This plate joins an actuator's bearing block, its gearbox and its belt housing. Origin: screw axis; the gearbox lies toward -x; sizes in mm.

In front, the block is held by four M10 on a 72 square, with a 4 mm dowel at (41.5, -21.5). A bearing cover 74 across stands 7 out of it, its screw heads 12. The gearbox sits at x = -124.63: flange 90 square, pilot 80 x 3, four M6 on a 100 circle at 45 degrees. It must slide 3 inward and 1 outward to tension a belt. Its screws end in a loose steel plate, 90 x 90 x 8, with an M5 thread in its outer edge.

Behind, the housing covers x = -185 to 60 and y = ±60. It has six M6 at x = 44, -62.5 and -169, y = ±53, and dowels at (54, 20) and (-179, -20). The pulleys turn 1.5 behind the plate.

Thrust 13.6 kN either way; belt pull 660 N. Make 300 a year.

Everything here depends on one flat piece that places two shafts, so I mill it from 6061 plate, from both faces, and anodise it black.

It is 13 thick. That hides the cover's screw heads, which stand 12 out, and lets low-head M10 screws sink 6.5 from behind, clear of the pulleys. A 74 bore centres the plate on the bearing cover.

The gearbox pilot runs in a slot 80.1 wide with 4 of travel, and its screws in slots 6.6 wide. The loose steel plate lies in a pocket 9.5 deep from behind, so it sits 1.5 below the face. A 3.5 web remains between it and the gearbox flange, and clamping only squeezes that web. The pocket is 95 long for the 90 plate: the travel and 1 to spare.

A counterbored hole in the end face takes an M5 jack screw, in line with the loose plate's middle. It draws the gearbox outward and carries the 660 N while the flange screws are slack.

The part in FreeCAD (millimetres):

```python
"""Box plate."""

import math

import FreeCAD as App
import Part
from FreeCAD import Vector

AXIS_Z = 60
EDGE = 0.5  # chamfer of edges, and lead-in
RIM = 0.4  # chamfer round the faces of the box
CLEAR = {3: 3.4, 4: 4.5, 5: 5.5, 6: 6.6, 10: 11}
DOWEL_SLIP = 4.1
DOWEL_DEPTH = 7
PLATE_DOWEL = (41.5, -21.5)
BELT_PITCH = 5
BELT_L = 460
DRIVE_TEETH = 36
SCREW_TEETH = 48
DRIVE_R, SCREW_R = [teeth * BELT_PITCH / (2 * math.pi) for teeth in (DRIVE_TEETH, SCREW_TEETH)]
HALF_SPAN = (BELT_L - math.pi * (DRIVE_R + SCREW_R)) / 4
CENTRES = round(HALF_SPAN + math.sqrt(HALF_SPAN ** 2 - (SCREW_R - DRIVE_R) ** 2 / 2), 2)  # screw to motor, with the belt taut
BOX_H, BOX_L = 2 * AXIS_Z, 245
BOX_END, BOX_MIDDLE = AXIS_Z - BOX_L, AXIS_Z - BOX_L / 2
PLATE_T = 13
BOX_SCREWS = [(BOX_MIDDLE + k * 106.5, side * 53) for k in (-1, 0, 1) for side in (-1, 1)]
BOX_CBORE = (10.5, 6.5)
BOX_DOWELS = [(BOX_MIDDLE + side * 116.5, side * 20) for side in (-1, 1)]
LOW_CBORE = (17, 6.5)
SLIDE_IN, SLIDE_OUT = 3, 1  # the gearbox slides to fit and tension the belt
NUT_PLATE_W = 90
NUT_PLATE_R = 8
NUT_PLATE_T = 8
NUT_PLATE_SINK = 9.5
SLIDE_TRAVEL, SLIDE_MIDDLE = SLIDE_IN + SLIDE_OUT, -CENTRES + (SLIDE_IN - SLIDE_OUT) / 2
NUT_POCKET = (NUT_PLATE_W + SLIDE_TRAVEL + 1, NUT_PLATE_W + 1, NUT_PLATE_R + 0.5)
JACK_D = 5
JACK_L = 20
JACK_CBORE = (9, 5.5)
JACK_Z = NUT_PLATE_SINK - NUT_PLATE_T / 2
TIE_PATTERN = 72
COVER_D = 74
GEAR_PCD = 100
GEAR_PILOT_D = 80
GEAR_SLOT_W = GEAR_PILOT_D + 0.1
DOWN = Vector(0, 0, -1)
UP = Vector(0, 0, 1)
INWARD = Vector(1, 0, 0)


def square(side):
    return [(i * side / 2, j * side / 2) for i, j in ((1, 1), (-1, 1), (-1, -1), (1, -1))]


def circle(d, count, start=0):
    return [(d / 2 * math.cos(math.radians(start + 360 * k / count)), d / 2 * math.sin(math.radians(start + 360 * k / count))) for k in range(count)]


def on_face(points, z):
    return [Vector(x, y, z) for x, y in points]


TIE_HOLES = square(TIE_PATTERN)
GEAR_HOLES = circle(GEAR_PCD, 4, 45)


def drilled(point, direction, d, depth):
    return Part.makeCylinder(d / 2, depth, point, direction)


def sunk(point, direction, d):
    """A 90 degree countersink, d across at the face."""
    return Part.makeCone(d / 2, 0, d / 2, point, direction)


def dowel_hole(point, direction, d=DOWEL_SLIP):
    return [drilled(point, direction, d, DOWEL_DEPTH), sunk(point, direction, d + 0.6)]


def cut_square(side, corner, length=None, centre=(0, 0)):
    """A square or oblong with chamfered corners."""
    x, y = (length or side) / 2, side / 2
    outline = [
        (x, y - corner), (x - corner, y), (corner - x, y), (-x, y - corner),
        (-x, corner - y), (corner - x, -y), (x - corner, -y), (x, corner - y),
    ]
    points = [Vector(centre[0] + px, centre[1] + py, 0) for px, py in outline]
    return Part.Face(Part.makePolygon(points + points[:1]))


def box_outline():
    return cut_square(BOX_H, EDGE, BOX_L, (BOX_MIDDLE, 0))


def gearbox_slots(width, points):
    slots = []
    r = width / 2
    for px, y in points:
        left = SLIDE_MIDDLE + px - SLIDE_TRAVEL / 2
        right = left + SLIDE_TRAVEL
        a, b = Vector(left, y + r, 0), Vector(right, y + r, 0)
        c, d = Vector(right, y - r, 0), Vector(left, y - r, 0)
        curves = [
            Part.LineSegment(a, b),
            Part.Arc(b, Vector(right + r, y, 0), c),
            Part.LineSegment(c, d),
            Part.Arc(d, Vector(left - r, y, 0), a),
        ]
        face = Part.Face(Part.Wire([curve.toShape() for curve in curves]))
        slots.append(face.extrude(Vector(0, 0, PLATE_T)))
    return slots


def nut_plate_pocket():
    length, width, r = NUT_POCKET
    pocket = Part.makeBox(length, width, NUT_PLATE_SINK, Vector(SLIDE_MIDDLE - length / 2, -width / 2, 0))
    corners = [e for e in pocket.Edges if abs(e.CenterOfMass.z - NUT_PLATE_SINK / 2) < 1e-3]
    return pocket.makeFillet(r, corners)


plate = box_outline().extrude(Vector(0, 0, PLATE_T))
plate = plate.makeChamfer(RIM, [e for e in plate.Edges if e.CenterOfMass.z > PLATE_T - 1e-3])

plate = plate.cut(gearbox_slots(GEAR_SLOT_W, [(0, 0)])[0])
slot_rim = [
    e for e in plate.Edges
    if e.CenterOfMass.z > PLATE_T - 1e-3
    and abs(e.CenterOfMass.x - SLIDE_MIDDLE) < (GEAR_SLOT_W + SLIDE_TRAVEL) / 2 + 1
    and abs(e.CenterOfMass.y) < GEAR_SLOT_W / 2 + 1
]
plate = plate.makeChamfer(EDGE, slot_rim)

cuts = gearbox_slots(CLEAR[6], GEAR_HOLES)
cuts.append(nut_plate_pocket())

# pilots on the bearing cover
cover = Vector(0, 0, PLATE_T)
cuts.append(drilled(cover, DOWN, COVER_D, PLATE_T))
cuts.append(Part.makeCone(COVER_D / 2 + EDGE, COVER_D / 2, EDGE, cover, DOWN))

for point in on_face(BOX_SCREWS, PLATE_T):
    cuts.append(drilled(point, DOWN, CLEAR[6], PLATE_T))
    cuts.append(drilled(point, DOWN, *BOX_CBORE))

for point in on_face(TIE_HOLES, 0):
    cuts.append(drilled(point, UP, CLEAR[10], PLATE_T))
    cuts.append(drilled(point, UP, *LOW_CBORE))

for point in on_face([PLATE_DOWEL], PLATE_T):
    cuts.extend(dowel_hole(point, DOWN))
for point in on_face(BOX_DOWELS, 0):
    cuts.extend(dowel_hole(point, UP))

jack = Vector(BOX_END, 0, JACK_Z)
cuts.append(drilled(jack, INWARD, CLEAR[JACK_D], JACK_L))
cuts.append(drilled(jack, INWARD, *JACK_CBORE))

for tool in cuts:
    plate = plate.cut(tool)

result = plate.removeSplitter()
Part.show(result)
```
